A sliding table needs a fixed end stop on the stage's base. The part stands on a flat steel seat 8 mm across, which can be reached for fixing only from below, through a 3.2 mm hole in its middle. Measured from that seat, a screw head 5.5 mm in diameter, fixed under the table, comes along between 4.5 and 7.5 mm high; the table's underside passes at 7.5 mm. The table must stop when the head's axis is 5.925 mm from the hole's axis. The worst push is 850 N, when someone forces the stage by hand. Dry indoor use; 1,000 a year.

The contact face has to lie 5.925 − 2.75 = 3.175 mm from the axis. That is half of a 6.35 mm hexagon bar, so a flat of the bar becomes the stop face without milling. It also gives a spanner a hold while the flat is set square to the travel. The corners measure 7.3 mm, inside the 8 mm seat.

At 7 mm high the post leaves 0.5 mm under the table and overlaps the screw head by 2.5 mm. It is tapped M3 right through for a screw from below.

The push acts midway up the overlap, 5.75 mm above the seat, and makes 850 × 5.75 = 4.9 N m. About the foot's edge, 3.175 mm out, the screw must hold 1.5 kN, which suits a class 12.9 M3. Its friction holds only about 450 N sideways; beyond that the post slides until the screw bears on its hole. Bending at the foot is 4,890/29.5 = 166 MPa, which 303 bears. The bar is drilled, tapped, parted off and crowned on a lathe.

The model, in CadQuery:

```python
"""Stop post. A pillar, tapped through: it is held with a flat square to the travel while its screw is tightened."""

import math

import cadquery as cq

TAP_MOUTH = 0.2
POST_AF = 6.35
POST_H = 7

# the corners are crowned
crown = (
    cq.Workplane("XZ")
    .polyline([(0, 0), (POST_AF / 2 + POST_H, 0), (POST_AF / 2, POST_H), (0, POST_H)])
    .close()
    .revolve(360, (0, 0), (0, 1))
)

post = (
    cq.Workplane("XY")
    .polygon(6, POST_AF / math.cos(math.pi / 6))
    .extrude(POST_H)
    .intersect(crown)
    .faces("<Z")
    .workplane(origin=(0, 0, 0))
    .cskHole(3, 3 + 2 * TAP_MOUTH, 90)
)

result = post
```
